Close the rear end of a servo motor's encoder cover, and clamp the cover to the motor at the same time.

The cover is a square plastic sleeve. At its open end it measures 24.8 mm outside and 22.4 mm inside. Two M2 threads lie in the motor's bracket beyond it, 13.5 mm from the axis on one diagonal, with a 2.2 mm channel leading to each.

A rubber cable boot sits in an open notch of one wall, its centre 2.5 mm off the middle, towards the end of that wall that has a screw channel. It is 7 mm wide inside the wall, and stands 0.3 mm proud of the cover's end until your part presses it down. A cable tie lies just behind it.

You may add 3 mm to the motor's length and go out to 30 mm square. Nothing may stand proud of the rear face. Fitters should not have to look which way round it goes. IP40, about 80 °C, 10,000 a year.

It is a flat moulding in PBT-GF30, which is stiff enough at 80 °C to keep the boot squeezed from two corner screws.

The plate is 25.6 mm square and 2 mm thick, so it overlaps the cover by 0.4 mm all round and hides small errors in the fit. Two M2 countersunk screws pass through it and the cover into the bracket. Their 4.6 mm countersinks keep the heads flush, and about 0.9 mm of plastic remains between them and the lid's sides.

A ring on the inner face, 1 mm high and 0.9 mm thick, centres the lid. It is 0.3 mm smaller than the cover's opening, because both parts are moulded. A full ring would hit the boot and its tie, so it has a 9 mm gap there. A second gap sits opposite, turned by 180° about the axis, so the lid fits either way round. The gaps take away the ring's widest points towards the boot's wall, so the play that way is about 0.7 mm until the countersunk screws centre the lid. The sides taper by 1° and the ring by 2° for the mould.

The model, in FreeCAD:

```python
"""End lid. z = 0 lies on the cover's end, and z points to the rear; the boot is in the wall at -x, off the middle towards +y."""

from math import cos, radians, sin, sqrt, tan
import FreeCAD as App
import Part
from FreeCAD import Vector

COVER_AT = 50.5
LID_AT = 72
LENGTH = 74
MOUNT_ANGLES = (135, 315)
MOULDED = 0.3
MOULD_DRAFT = 0.55
LID_SCREW_R = 13.5
COVER_W, COVER_WALL, LID_W, LID_R = 25.2, 1.2, 25.6, 2.3
GUIDE_W = 2.2
LID_RING_H, LID_RING_T, COUNTERSINK_D = 1, 0.9, 4.6
BOOT_UP = 2.5
BOOT_FLANGE = 7
COVER_L = LID_AT - COVER_AT
LID_T = LENGTH - LID_AT
COVER_TAPER = tan(radians(MOULD_DRAFT))
BOOT_WALL_X = COVER_W / 2 - COVER_L * COVER_TAPER - COVER_WALL  # the inside of the boot's wall at the lid


def polar(r, angle):
    return r * cos(radians(angle)), r * sin(radians(angle))


def spots(r, angles, z=0):
    return [Vector(*polar(r, a), z) for a in angles]


def rounded_square(w, r, z):
    a = w / 2
    b = a - r
    m = b + r * cos(radians(45))
    edges = []
    for c, s in ((1, 0), (0, 1), (-1, 0), (0, -1)):
        p1, p2, p3, p4 = [
            Vector(c * x - s * y, s * x + c * y, z)
            for x, y in ((a, -b), (a, b), (m, m), (b, a))
        ]
        edges.append(Part.LineSegment(p1, p2).toShape())
        edges.append(Part.Arc(p2, p3, p4).toShape())
    return Part.Wire(edges)


def ring_profile(inset, z):
    """The ring's part on the +y side, with all its sides moved in by inset."""
    outer = ring_d / 2 - inset
    inner = ring_d / 2 - LID_RING_T + inset
    right = (BOOT_FLANGE + 2) / 2 - BOOT_UP + inset
    left = (BOOT_FLANGE + 2) / 2 + BOOT_UP + inset
    p1 = Vector(sqrt(outer**2 - right**2), right, z)
    p2 = Vector(-sqrt(outer**2 - left**2), left, z)
    p3 = Vector(-sqrt(inner**2 - left**2), left, z)
    p4 = Vector(sqrt(inner**2 - right**2), right, z)
    return Part.Wire([
        Part.Arc(p1, Vector(0, outer, z), p2).toShape(),
        Part.LineSegment(p2, p3).toShape(),
        Part.Arc(p3, Vector(0, inner, z), p4).toShape(),
        Part.LineSegment(p4, p1).toShape(),
    ])


ring_d = 2 * BOOT_WALL_X - MOULDED

inset = LID_T * tan(radians(1))
lid = Part.makeLoft(
    [rounded_square(LID_W, LID_R, 0), rounded_square(LID_W - 2 * inset, LID_R - inset, LID_T)],
    True,
    True,
)
lid = lid.makeFillet(0.4, [e for e in lid.Edges if e.CenterOfMass.z > LID_T - 0.01])

# A ring centres it in the cover, and stops short of the boot whichever way round it is put
ring = Part.makeLoft(
    [ring_profile(0, 0), ring_profile(LID_RING_H * tan(radians(2)), -LID_RING_H)],
    True,
    True,
)
lid = lid.multiFuse([ring, ring.rotated(Vector(0, 0, 0), Vector(0, 0, 1), 180)]).removeSplitter()

sink_h = (COUNTERSINK_D - GUIDE_W) / 2  # 90 degree countersink
for p in spots(LID_SCREW_R, MOUNT_ANGLES):
    lid = lid.cut(Part.makeCylinder(GUIDE_W / 2, LID_T + 1, p - Vector(0, 0, 0.5)))
    lid = lid.cut(Part.makeCone(GUIDE_W / 2, COUNTERSINK_D / 2, sink_h, p + Vector(0, 0, LID_T - sink_h)))

result = lid
Part.show(result)
```
